A glider's rudder is pushed and pulled by a 1.2 mm steel wire about 700 mm long, which would buckle without support. Design its guide tube.

Datum: y aft from the nose, z up from the wing's underside, x left. The servo's pin is at (18, 175, −42) and the rudder's pin at (15, 882, −3). The wire runs level to a corner near y 660, then climbs at 12° to a kink at y 857. You may round the corner at y 660 but not the kink. The wire slides up to 7 mm each way, and its front clevis ends at y 192 when centred. The tube is glued into a groove that will be moulded in the foam fuselage. Up to y 468 it crosses the open equipment bay, where only three foam posts, each 8 mm long and centred at y 240, 323 and 400, carry the groove. From y 480 to 650 the boom is hollow too, and there two foam ribs, each 6 mm long and centred at y 535 and 592, carry it. The push reaches 13.6 N when the servo stalls; hold at least twice that. 20,000 a year.

Buckling sets how far the tube must reach. It ends at y 820, so about 69 mm of wire is free behind it at full push. Straight, that length would buckle at π² × 190,000 × 0.102 / 69² = 40 N, three times the stall push. The kink lowers this, so the doubled load needs a test. At the front it starts at y 232. There the free wire is shorter, and the clevis keeps over 30 mm of clearance at the end of its stroke. Between the posts in the bay up to 75 mm of tube hangs free. Even without the tube's stiffness the wire would buckle there only at π² × 190,000 × 0.102 / 75² = 34 N, 2.5 times the stall push. In the hollow boom the gaps are shorter, at most 55 mm.

The corner becomes an arc of 600 mm radius. A 1.2 mm wire sliding through it strains by 0.6 / 600 = 0.1%, well within its elastic range.

The tube is nylon, on which steel slides without grease. It is 3 mm outside with a 1.6 mm bore, which leaves 0.4 mm of play round the wire and a 0.7 mm wall. Stock tube is cut to about 590 mm and set to its curve, so it lies in the groove without springing out while the glue cures.

CAD program (OpenSCAD, mm):

```openscad
// Rudder sleeve. The origin lies on the servo's pin, with y aft along the wire's level run, z up and x left.

$fn = 96;
eps = 0.01;

TAIL_TOP = -25;  // seat of the fin
RUDDER_Y = 872;
RUDDER_RAKE = 8;
RUDDER_HORN = 23;
ARM_PLANE = 14.25;
ARM_HOLES = [9, 11, 13];
TAIL_SERVO = [7, 175, -56];  // the output's axis and the ears' seat, left for the rudder, under the canopy
SLEEVE_D = 3;
SLEEVE_BORE = 1.6;
SLEEVE = [232, 820];
// the rod's slope out of the boom, the radius that leads into it, and its last bend from the pin
RUDDER_CLIMB = 12;
RUDDER_CURVE = 600;
KINK = 25;
HORN_H = 12.5;
HORN_AFT = 12;
HORN_HOLE_Y = -5;
HORN_GRIP = 4.5;
BEND_STEPS = 48;

function normalized(v) = v / norm(v);

// A point level with the horn's pin, so far aft of the hinge.
function horn_point(aft) = [
    HORN_GRIP / 2 + HORN_H,
    RUDDER_Y + RUDDER_HORN * sin(RUDDER_RAKE) + aft * cos(RUDDER_RAKE),
    TAIL_TOP + RUDDER_HORN * cos(RUDDER_RAKE) - aft * sin(RUDDER_RAKE)
];

hub = [TAIL_SERVO[0], TAIL_SERVO[1], TAIL_SERVO[2] + ARM_PLANE];
arm_pin = hub + [ARM_HOLES[1], 0, 0];
kink = horn_point(HORN_AFT + HORN_HOLE_Y - KINK);
corner = [kink[0], kink[1] - (kink[2] - hub[2]) / tan(RUDDER_CLIMB), hub[2]];

first = normalized(corner - arm_pin);
last = normalized(kink - corner);
angle = acos(first * last);
setback = RUDDER_CURVE * tan(angle / 2);  // how far ahead of the corner the bend starts
lean = atan2(last[0] * first[1] - last[1] * first[0], last[2]);  // of the bend's plane, from upright

// A sleeve follows its rod, short of the last bend.
start = (SLEEVE[0] - arm_pin[1]) / first[1];
level = norm(corner - arm_pin);
climb = (SLEEVE[1] - corner[1]) / last[1];

// A round bar along the rod's centre line, longer by extra at each end.
module bent_bar(d, extra = 0) {
    // y, z and slope of each section
    line = concat(
        [[start - extra, 0, 0]],
        [for (i = [0:BEND_STEPS]) let (a = angle * i / BEND_STEPS)
            [level - setback + RUDDER_CURVE * sin(a), RUDDER_CURVE * (1 - cos(a)), a]],
        [[level + (climb + extra) * cos(angle), (climb + extra) * sin(angle), angle]]
    );
    n = $fn;
    end = len(line) - 1;

    polyhedron(
        points = [for (p = line, j = [0:n - 1]) let (t = 360 * j / n, u = d / 2 * cos(t), v = d / 2 * sin(t))
            [u, p[0] - v * sin(p[2]), p[1] + v * cos(p[2])]],
        faces = concat(
            [[for (j = [n - 1:-1:0]) j]],
            [for (k = [0:end - 1], j = [0:n - 1]) let (m = (j + 1) % n)
                [k * n + j, k * n + m, (k + 1) * n + m, (k + 1) * n + j]],
            [[for (j = [0:n - 1]) end * n + j]]
        ),
        convexity = 4
    );
}

rotate([0, lean, 0])
    difference() {
        bent_bar(SLEEVE_D);
        bent_bar(SLEEVE_BORE, eps);
    }
```
